Our indoor wall-mounted panel board has a steel cabinet 460 wide and 130 deep, open at top and bottom. Design one piece that closes either end and can be taken off to cut cable entries.

Measure sideways from the centre line, forward from the cabinet's back face, and inward from the body's end.

- Body: flanges 25 wide along back and sides, in 1.5 mm steel, with 3.3 mm holes at (±217, 109), (±217, 47), (±183, 15) and (0, 15).
- Side rims: 26 wide, front face at 130. Their return lips face each other 408 apart.
- Door: its end edge lies 4.5 inward, in front of the rims, and needs a border behind it.
- Installer's flat inner cover: rests at 118 forward, held by M5 clip nuts at ±125, 37.5 inward.

It carries only the cover and cables, must be earthed through the body and keeps IP20. 2,000 a year.

One folded sheet can close the end, frame the door and carry the inner cover. I use 1.5 mm DC01, laser cut, bent and powder coated.

The front edge folds into a rim 26 wide, level with the side rims, so the door overlaps it by 20. The sheet then steps back 12 to a ledge at 118, where the cover rests. The rim is 406.6 wide, which leaves 0.7 a side between the return lips for the coat and the scatter of the bends. Step and ledge are 404 wide.

Seven 5.3 mm holes take 4.2 mm tapping screws and give 0.55 each way. The steel stays bare under the screw heads, so the screws earth the wall. The two 6 mm ledge holes lie 8 from the free edge, where clip nuts can slide on.

All holes are symmetrical about the centre line, so the same piece fits top and bottom.

The part in FreeCAD (millimetres):

```python
"""End wall. Closes an end of the body, and folds into a rim, a step and the ledge for the inner cover.

x runs sideways from the centre line, z forward from the cabinet's back face, and y inward from the wall's outer face, which lies 1.5 outside the body's end.
"""

import FreeCAD as App
import Part
from FreeCAD import Vector

WIDTH = 460
DEPTH = 130
SHEET, BEND = 1.5, 1.5  # thickness and inside radius of the folded steel
FOLD = SHEET + BEND
RELIEF = 1.5  # notch beside a flange
RIM = 26
OPENING_X = WIDTH / 2 - RIM
LEDGE, LEDGE_WIDTH, LEDGE_H = 47, 404, 118  # y of the free edge, width, and z of the face on which the inner cover rests
LEDGE_HOLE, LEDGE_HOLE_PITCH, LEDGE_HOLE_Z = 6, 250, 39  # for the M5 clip nuts of the inner cover: diameter, pitch along x, and y (despite its name)
END_SCREWS = [(-217, 109), (-217, 47), (-183, 15), (0, 15), (183, 15), (217, 47), (217, 109)]  # x, h
END_HOLE = 5.3
END_GAP = 0.7


def bent(points, width, thick=SHEET, radius=BEND):
    """Bent strip, centred on x = 0: one face runs through points (y, z), and the metal lies to its left."""
    face = [Vector(-width / 2, y, z) for y, z in points]
    ways = [(b - a).normalize() for a, b in zip(face, face[1:])]
    lefts = [Vector(0, -w.z, w.y) for w in (ways[0], *ways, ways[-1])]
    back = [p + (a + b) * (thick / (1 + a.dot(b))) for p, a, b in zip(face, lefts, lefts[1:])]
    strip = Part.Face(Part.makePolygon(face + back[::-1] + face[:1])).extrude(Vector(width, 0, 0))
    inners, outers = [], []
    for k in range(1, len(face) - 1):
        inner, outer = (back[k], face[k]) if ways[k - 1].cross(ways[k]).x > 0 else (face[k], back[k])
        inners.append(inner)
        outers.append(outer)
    for corners, r in ((inners, radius), (outers, radius + thick)):
        middles = [p + Vector(width / 2, 0, 0) for p in corners]
        edges = [e for e in strip.Edges if any((e.CenterOfMass - m).Length < 1e-4 for m in middles)]
        strip = strip.makeFillet(r, edges)
    return strip


rim = OPENING_X - END_GAP

wall = Part.makeBox(WIDTH, SHEET, DEPTH, Vector(-WIDTH / 2, 0, 0))
wall = wall.makeFillet(FOLD, [e for e in wall.Edges if abs(e.Length - SHEET) < 1e-4])
notch = Part.makeBox(2 * (rim + RELIEF), SHEET + 2, 2 * FOLD + SHEET,
                     Vector(-rim - RELIEF, -1, DEPTH - FOLD - SHEET / 2))
screws = [Part.makeCylinder(END_HOLE / 2, SHEET + 2, Vector(x, -1, h), Vector(0, 1, 0)) for x, h in END_SCREWS]
wall = wall.cut([notch] + screws)

flange = bent([(LEDGE, LEDGE_H), (RIM, LEDGE_H), (RIM, DEPTH), (0, DEPTH), (0, LEDGE_H)], 2 * rim)
wall = wall.fuse(flange).removeSplitter()

cuts = []
for side in (-1, 1):  # step and ledge clear the return lips
    x = side * (LEDGE_WIDTH + RIM) / 2
    cuts.append(Part.makeBox(RIM, LEDGE, DEPTH, Vector(x - RIM / 2, RIM - FOLD, 0)))
for side in (-1, 1):
    x = side * LEDGE_HOLE_PITCH / 2
    cuts.append(Part.makeCylinder(LEDGE_HOLE / 2, SHEET + 2, Vector(x, LEDGE_HOLE_Z, LEDGE_H - SHEET - 1)))

result = wall.cut(cuts).removeSplitter()
Part.show(result)
```
